- The piece joins one end of a travelling bridge to the two guide blocks on its rail.
- Datum: the bridge's middle along the rail (x), the rail's centre line (y, outward positive).
- Blocks: centred at x = ±75 mm, each with four M6 threads, 8 mm deep, on a 35 mm square.
- Bridge: two 80 mm wide tubes at x = ±150 mm rest on this part and end at y = +30 mm.
- Absorber holders hang under the tubes inboard of y = −50 mm.
- The screws are driven from above, between the tubes.
- Load: 1.8 kN down, shared by the tubes, with the carriage at this end.
- Dusty shed.
- 120 a year.

The tubes stand outside the blocks, so the plate between them is a small beam. Each tube brings 0.9 kN, 75 mm outside its block: 67 N m. I choose S235 plate, 70 mm wide and 12 mm thick between the tubes. Across two screw holes 57 mm of that width remains, and the stress stays below 50 MPa.

The length of 390 mm reaches 5 mm past the tubes on each side, for the fillet welds. Across the rail it runs from y = −40 to +30 mm, flush with the tube ends and 10 mm clear of the absorber holders.

Eight 6.6 mm holes match the blocks' threads. They are clearance holes, so the blocks can find their place on the rail before they are tightened. An M6 × 20 screw on a washer then has 6.4 mm of thread in the block. The blank is laser-cut from 15 mm plate, because fillets on the upper face alone bow the plate by some tenths of a millimetre, while the blocks need seats flat to a few hundredths, or they bind and wear. After welding, the undersides at both ends of the bridge are milled 3 mm deep from x = −120 to +120 mm in one set-up, which leaves the 12 mm reckoned with here. The milled face reaches 3 mm past the blocks, which are 84 mm long. The eight holes are drilled in the same set-up, as 6.6 mm is too narrow for a sound laser cut through 15 mm.

The part in CadQuery (millimetres):

```python
"""Truck. The origin is the middle of the plate's milled underside, 5 mm inboard of the rail's centre line; +y points outward."""

import cadquery as cq


def grid(xs, ys):
    return [(x, y) for x in xs for y in ys]


def both(size, middle=0):
    return (middle - size, middle + size)


BLOCK_HOLES = grid(both(17.5), both(17.5))
LONG_RAIL_Y = 865
MEMBER_W, MEMBER_X = 80, 150
BRIDGE_W = 2 * MEMBER_X + MEMBER_W
TRUCK_W, TRUCK_H, TRUCK_T, TRUCK_R = BRIDGE_W + 10, 70, 12, 3  # 12 thick at the blocks' seats, from 15 mm plate
TRUCK_Y, TRUCK_BLOCK_X = 860, 75
SKIM, TRUCK_SEAT = 3, 240  # milled off the underside after welding, and the length of that face
TRUCK_SPOTS = [(at + x, y) for at in both(TRUCK_BLOCK_X) for x, y in BLOCK_HOLES]
TRUCK_HOLES = [(x, y + LONG_RAIL_Y - TRUCK_Y) for x, y in TRUCK_SPOTS]

seat = cq.Workplane("XY", origin=(0, 0, -SKIM)).rect(TRUCK_SEAT, 2 * TRUCK_H).extrude(SKIM)

result = (
    cq.Workplane("XY", origin=(0, 0, -SKIM))
    .rect(TRUCK_W, TRUCK_H)
    .extrude(SKIM + TRUCK_T)
    .edges("|Z")
    .fillet(TRUCK_R)
    .cut(seat)
    .faces(">Z")
    .workplane(origin=(0, 0, 0))
    .pushPoints(TRUCK_HOLES)
    .hole(6.6, TRUCK_T)
)
```
